- Housing round the power board at a drone's tail. 40,000 a year.
- Datum: x to the nose, y left, z up from the ground, in mm.
- Seats on the frame's flat face at x −296, which spans z 560 to 654, its lower edge rising to z 569 at the sides, with M3 threads at (y ±98, z 641) and (y ±70, z 574).
- Inside: a board spanning y ±108 and z 586 to 674, with plugs reaching x −334. Crews need access from behind.
- A gasketed lid closes it at x −378. Its lugs take screws at x −370: from above at y ±111, from below at y ±45.
- Cable elbows on both sides at (−341, ±140, 602) need 34 mm windows and two screws each.
- A rubber trough on the frame lies under the roof, which must be open above it. Inside, its floor is at z 681, and it is 96 wide at the frame and reaches back to x −334; its walls are 3 mm. A rubber wall, one piece with it, closes the cover above the frame.
- A 13 mm radar lead hole is needed in the floor. Sun, spray, washing.

Little load, a lot of sun and water: that points to ASA, moulded with a 2.5 mm wall. The cover is a sleeve 82 mm deep, open at both ends, so the board can be reached by taking off the lid alone. It narrows toward the rear, with sides sloping about 8°, and comes out of the mould along x.

The frame screws sit at the far end. Each goes down a tube with a 10.5 mm bore and a 2 mm wall, to a 2.5 mm floor on the frame's face, and a rib ties each tube to the skin. Since the tubes open at the lid's seam, the screws stay dry under the lid.

The lid's own screws enter from above and below through pockets in the skin, which leaves the lid's rear face plain. Slides form these pockets, the two cable windows and the opening for the rubber trough. Six slots, 3 × 22 mm, air the board; they are in the floor, where falling spray does not enter. A washing jet from below does: the slots lie straight under the plugs, between the floor and the frame's lower edge a gap stays open, 10 mm high in the middle and 16 toward the sides, and the radar lead, 4.2 mm thick, leaves most of its 13 mm hole free. So a shelf lies above slots and gap, from side to side and from the frame's face back to the lid's seam; a shorter one would lock the mould's core, which draws out toward the frame. For the same draw the shelf thins from 3.2 mm at the seam to 1.6 at the frame. Its underside rises from z 570 to 570.8, above the lower edge of the frame's face, so its front edge closes against the frame. The shelf joins the two lower screw tubes and has a 13 mm hole for the lead straight above the floor's, so one slide forms both. Each hole needs a slit rubber grommet round the lead: through the floor's, a slanting jet would pass behind the shelf, and through the shelf's, spray from slots and gap would rise to the board. Both grommets, for a 13 mm hole in a 2.5 to 3 mm wall and with a 4 mm bore, are asked of the radar lead's designer. Air passes round the shelf's rear edge, inside the lid, and water drains through the slots and the gap. Large rounded edges shed water.

The model, in CadQuery:

```python
"""Tail cover."""

import math
import cadquery as cq

SIDES = (1, -1)
WALL = 2.5  # moulded covers
REAR_FACE = -296
ELBOW_SCREWS = [(-22, -11), (-22, 11)]
WINDOW_D = 34
POWER_BOARD_Z = 606
TAIL_END, TAIL_TOP, TAIL_FLOOR, TAIL_ROUND = -416, 702, 547, 20
TAIL_SCREWS = [(s * y, z) for y, z in ((98, 641), (70, 574)) for s in SIDES]
TAIL_SEAM = -378
LID_SCREW_X = TAIL_SEAM + 8
LID_SEATS = {1: (111, 684), -1: (45, 552)}

ELBOWS = [cq.Plane((-341, s * 139.7, 602), (1, s * 0.14, 0), (-0.14, s, 0)) for s in SIDES]


def other_side(facets):
    return [((n[0], -n[1], n[2]), (p[0], -p[1], p[2])) for n, p in facets]


def symmetric(facets):
    return facets + other_side([(n, p) for n, p in facets if n[1]])


def faceted(facets, radius, inset=0):
    """The body behind facets (outward normal, point), with all edges rounded; inset gives the room inside a wall."""
    body = cq.Workplane("XY").box(2400, 2400, 2400)
    for normal, point in facets:
        normal = cq.Vector(normal).normalized()
        plane = cq.Plane(cq.Vector(point) - normal * radius, None, normal)
        body = body.cut(cq.Workplane(plane).rect(8000, 8000).extrude(4000))
    shells = body.solids().val().shell([], radius - inset).Shells()
    return cq.Workplane(obj=cq.Solid.makeSolid(max(shells, key=lambda s: s.Area())))


def creases(part):
    """The edges at which two faces meet at an angle."""
    shape = part.val()

    def is_crease(edge):
        middle = edge.positionAt(0.5)
        normals = [face.normalAt(middle) for face in edge.ancestors(shape, "Face").Faces()]
        return math.degrees(normals[0].getAngle(normals[-1])) > 5

    return part.edges().filter(is_crease)


def along(start, y=0, z=0):
    """A workplane for sketches in y and z, extruded toward +x."""
    return cq.Workplane("YZ", origin=(start, y, z))


TAIL_SHOULDER = ((-0.02, 1, 0.8), (REAR_FACE, 146, 654))
TAIL_REAR = ((-1, 0, 0.2), (TAIL_END, 0, 584))
TAIL_FACETS = symmetric([
    ((1, 0, 0), (-250, 0, 0)),
    ((-0.03, 0, 1), (REAR_FACE, 0, TAIL_TOP)),
    ((-0.14, 1, 0), (REAR_FACE, 146, 0)),
    ((-0.03, 0, -1), (REAR_FACE, 0, TAIL_FLOOR)),
    TAIL_REAR,
    ((-1, 0, -0.4), TAIL_REAR[1]),
    TAIL_SHOULDER,
    ((-0.08, 1, -1), (REAR_FACE, 146, 570)),
])
TAIL_SADDLE = symmetric([
    ((0.055, 0, -1), (REAR_FACE, 0, TAIL_TOP - 7)),
    ((0.04, 0.5, -1), (REAR_FACE, 66, TAIL_TOP - 7)),
    ((1, 0, 0), (-200, 0, 0)),
    ((-1, 0, 0), (-460, 0, 0)),
    ((0, 0, 1), (0, 0, 750)),
])
TAIL_WELL, TAIL_WELL_FLOOR = (REAR_FACE - 38, 48), 681  # the rubber trough's inside: its end and half width
RADAR_LEAD = (REAR_FACE - 62, 94)
SHELF_Z, SHELF_T = 571.6, 3.2  # the splash shelf's middle, and its thickness at the lid's seam


def tail_skin(inset=0):
    skin = faceted(TAIL_FACETS, TAIL_ROUND, inset).cut(faceted(TAIL_SADDLE, 12, -inset))
    return creases(skin).fillet(12 - inset)


def tail_well():
    end, half = TAIL_WELL
    return (
        cq.Workplane("XY", origin=(0, 0, TAIL_WELL_FLOOR))
        .polyline([(REAR_FACE + 1, half), (end, half - 3), (end, 3 - half), (REAR_FACE + 1, -half)])
        .close()
        .extrude(TAIL_TOP - TAIL_WELL_FLOOR)
        .edges("|Z")
        .edges("<X")
        .fillet(10)
    )


def tail_room():
    """The inside, less the splash shelf, the screw tubes with their ribs and the seats for the lid's lugs."""
    depth = REAR_FACE + 1 - TAIL_SEAM
    room = tail_skin(WALL)
    room = room.cut(along(TAIL_SEAM, 0, SHELF_Z).rect(300, SHELF_T).extrude(depth, taper=0.55))  # keeps jets from below off the board
    for y, z in TAIL_SCREWS:
        room = room.cut(along(TAIL_SEAM, y, z).circle(14.5 / 2).extrude(depth, taper=0.6))
        rib_z = z + math.copysign(36, z - POWER_BOARD_Z)
        room = room.cut(along(TAIL_SEAM, y, rib_z).rect(2.6, 60).extrude(REAR_FACE - 26 - TAIL_SEAM, taper=0.55))
    for up, (y, z) in LID_SEATS.items():
        outward = 10 if up > 0 else 0
        seat = cq.Sketch().rect(13.5 + outward, 30).vertices().fillet(2.5)
        for s in SIDES:
            room = room.cut(
                along(TAIL_SEAM, s * (y + outward / 2), z + up * (15 - WALL))
                .placeSketch(seat)
                .extrude(LID_SCREW_X + 7 - TAIL_SEAM, taper=0.55)
            )
    return room


tail = tail_skin().cut(tail_room())
tail = tail.intersect(
    cq.Workplane("XY", origin=((TAIL_SEAM + REAR_FACE) / 2, 0, 600)).box(REAR_FACE - TAIL_SEAM, 400, 400)
)

for y, z in TAIL_SCREWS:
    tail = tail.cut(along(TAIL_SEAM, y, z).circle(10.5 / 2).extrude(REAR_FACE - WALL - TAIL_SEAM, taper=0.6))
    tail = tail.cut(along(TAIL_SEAM, y, z).circle(3.4 / 2).extrude(REAR_FACE - TAIL_SEAM))

for up, (y, z) in LID_SEATS.items():
    for s in SIDES:
        screw = cq.Plane((LID_SCREW_X, s * y, z), (1, 0, 0), (0, 0, up))
        if up > 0:
            recess = cq.Workplane(screw).center(0, s * 11).slot2D(30, 8, 90).extrude(20, taper=-3)
        else:
            recess = cq.Workplane(screw).circle(8 / 2).extrude(5, taper=-5)
        tail = tail.cut(recess)
        tail = tail.cut(cq.Workplane(screw).circle(2.6 / 2).extrude(-WALL))

tail = tail.cut(tail_well())
vents = cq.Workplane("XY", origin=(REAR_FACE - 12, 0, 540)).rarray(1, 29, 1, 6).slot2D(22, 3, 90).extrude(12)
tail = tail.cut(vents)
tail = tail.cut(cq.Workplane("XY", origin=(*RADAR_LEAD, 540)).circle(13 / 2).extrude(35))  # through floor and shelf

for elbow in ELBOWS:
    for d, spot in ((WINDOW_D, (0, 0)), *((3.5, screw) for screw in ELBOW_SCREWS)):
        center = elbow.toWorldCoords((*spot, -WALL / 2)).toTuple()
        tail = tail.cut(cq.Workplane("XZ", origin=center).circle(d / 2).extrude(5, both=True))

result = tail
```
